Needed: the turning half of a lamp head's swivel. It sits on a fixed steel journal, 6.94 mm in diameter, and carries the 0.28 kg head on a hollow neck at its side.

Measure from the mouth, which faces the arm. Springs push on the mouth with 120 N through a 12 mm shim. A thrust washer, 10 mm across, takes that force at 7 mm. Behind it a fixed retainer with a stop tab, also 10 mm across, reaches to 13.5. The neck's centreline is at 19.5; it is bored 5 mm and will be shaped to fit your outside and brazed on. A 4.5 mm wire sleeve comes up the axis and turns out into it. After wiring, a plug is pressed into the far end, needing 3 mm of grip beyond the neck's hole.

It must turn for years without oil, in the warmth of a 100 W head. 20,000 a year.

Brass runs dry on a steel journal, turns quickly and takes silver braze, so C360 bar does all three jobs.

The bearing is a 7 mm bore over the first 7 mm. Behind it the bore opens to 10.5 mm, which clears the 10 mm washer and retainer by 0.25 all round and leaves a step for the thrust washer. The outside is 12.5 mm: enough to back the 12 mm shim, with 1 mm of wall round the cavity.

A 5 mm cross hole at 19.5 breaks through one side only and lines up with the neck's bore. Its edge is at 22 mm, so a length of 25 gives the plug its 3 mm of grip.

The bearing is drilled and reamed from bar. The cavity is bored to a flat step, as a drill's cone would touch only the thrust washer's rim. Then the cross hole is drilled in a jig.

The wire sleeve bends over the cross hole's inner edge on the side towards the mouth, where a sharp edge could cut it through to the mains wires. That half of the edge is milled to a 0.3 mm radius, by a form cutter reaching in through the hole. The rest is only deburred, as a radius all round would leave the plug 2.7 mm of grip instead of 3. The outside edge at the plug's end has a 0.4 mm chamfer. Nickel gives a satin outside and is kept off the bearing.

The model, in CadQuery:

```python
"""Swivel sleeve."""

import cadquery as cq

WIRE_BORE = 5
EDGE = 0.4
SLEEVE_D = 12.5
SLEEVE_L = 25
NECK_AT = 19.5
BEARING_D = 7
BEARING_L = 7
CAVITY_D = 10.5
WIRE_EDGE_R = 0.3

sleeve = (
    cq.Workplane("XY")
    .circle(SLEEVE_D / 2)
    .extrude(SLEEVE_L)
    .faces(">Z")
    .edges()
    .chamfer(EDGE)
    .faces(">Z")
    .workplane()
    .cboreHole(BEARING_D, CAVITY_D, SLEEVE_L - BEARING_L)
)

wire_hole = (
    cq.Workplane("YZ", origin=(0, 0, NECK_AT))
    .circle(WIRE_BORE / 2)
    .extrude(SLEEVE_D / 2)
)

bored = sleeve.cut(wire_hole)

# The wire sleeve bends over the hole's inner edge on the mouth's side.
# Only that half is rounded, so that the plug keeps its grip.
mouth_side = cq.Workplane("XY").circle(SLEEVE_D).extrude(NECK_AT)
wire_edge = cq.NearestToPointSelector((CAVITY_D / 2, 0, NECK_AT - WIRE_BORE / 2))
rounded = bored.intersect(mouth_side).edges(wire_edge).fillet(WIRE_EDGE_R)

result = bored.cut(mouth_side).union(rounded)
```
